- A robot's rear emergency-stop button must be easy to hit, yet stay behind the bumper. This part holds it in the rear panel.
- Datum: the panel's outer face, on the button's axis. The panel is an upright cylinder of 474 mm radius, 3.04 mm thick; its opening will be cut to suit.
- The bumper reaches 15 mm outside the datum.
- Button: head 38 mm across, 22 mm tall above its seat; 22 mm barrel with a key 11.35 mm above centre; a 1 mm legend disc, 56 mm across, under the head; a 29 mm nut behind.
- A steel fork stands 17.8 mm behind the datum to take hard blows. Its prongs are 31 mm apart.
- 300 a year; dry, indoors.

On the panel's face the button would reach 23 mm out with its legend, well past the bumper. I sink its seat by 14 mm. With the legend it then ends 9 mm out, 6 mm behind the bumper's front.

The well is 58 mm wide at its floor and opens slightly outward. That takes the legend and leaves 10 mm for fingers around the head. The floor is 3 mm thick, with a 22.3 mm hole and a 3.2 mm notch that keeps the button from turning. Its back lies 0.8 mm ahead of the steel fork, so a blow soon lands on steel, while the nut sits between the prongs.

The body is 66 mm outside, and its rim follows the panel's curve to lie flush. An 80 mm flange, curved to match, is bonded behind the panel. A push on the button pulls at that bond, but the fork stops the well after 0.8 mm. Printing in PA12 makes these curves without a mould, which 300 a year would not repay.

The model, in build123d:

```python
"""Rear stop cup."""

from math import cos, radians, sin
from build123d import *

def polar(r, angle, centre=(0, 0)):
    return centre[0] + r * cos(radians(angle)), centre[1] + r * sin(radians(angle))


WALL = 3
REAR_PANEL_R = 474
STOP_AT = (18.6, 101)
BARREL_HOLE = 22.3
NOTCH_W = 3.2
NOTCH_AT = (0, 11.35)
CUP_D, CUP_DEPTH = 66, 14
THIN_T = 3.04


def flat(azimuth, reach, z, lean):
    """A plane on the skin: x level, y up the slope, z outward."""
    return Plane((*polar(reach, azimuth), z), x_dir=(*polar(1, azimuth + 90), 0), z_dir=(*polar(cos(radians(lean)), azimuth), sin(radians(lean))))


def on_rear(spot):
    return flat(90 - spot[0], REAR_PANEL_R, spot[1], 0)


def outline(points, radius=0):
    with BuildSketch() as sketch:
        turn = sum(a[0] * b[1] - a[1] * b[0] for a, b in zip(points, [*points[1:], points[0]]))
        Polygon(*(points if turn > 0 else points[::-1]), align=None)
        if radius:
            fillet(sketch.vertices(), radius)
    return sketch.sketch


def turn(outside, bore=(), mode=Mode.ADD):
    """Revolves an outside line and a bore line about z."""
    revolve(Plane.XZ * outline([*outside, *(bore[::-1] or [(0, outside[-1][1]), (0, outside[0][1])])]), Axis.Z, mode=mode)


def disc(d, z0, z1, spots=((0, 0),), mode=Mode.ADD, face=Plane.XY):
    with Locations(*[face.location * Pos(x, y, (z0 + z1) / 2) for x, y in spots]):
        Cylinder(d / 2, abs(z1 - z0), mode=mode)


def key_notch(z0, z1):
    disc(NOTCH_W, z0, z1, [NOTCH_AT], Mode.SUBTRACT)


def rear_room():
    """All that lies behind the rear panel."""
    return Solid.make_cylinder(REAR_PANEL_R - THIN_T, 200).rotate(Axis.Z, -90)


def stop_cup(room, skin_body):
    """The well of a stop button; its flange is bonded behind the panel, and a stay of the frame backs its floor."""
    with BuildPart() as flange:
        disc(CUP_D + 14, -8, 0)
        add(room, mode=Mode.INTERSECT)
    with BuildPart() as part:
        disc(CUP_D, -CUP_DEPTH - WALL, 2)
        add(skin_body, mode=Mode.INTERSECT)
        add(flange.part)
        turn([(CUP_D / 2 - 4, -CUP_DEPTH), (CUP_D / 2 - 1.2, 2)], mode=Mode.SUBTRACT)
        disc(BARREL_HOLE, -20, 0, mode=Mode.SUBTRACT)
        key_notch(-20, 0)
    return part.part


result = stop_cup(*(on_rear(STOP_AT).location.inverse() * body for body in (rear_room(), Solid.make_cylinder(REAR_PANEL_R, 200))))
```
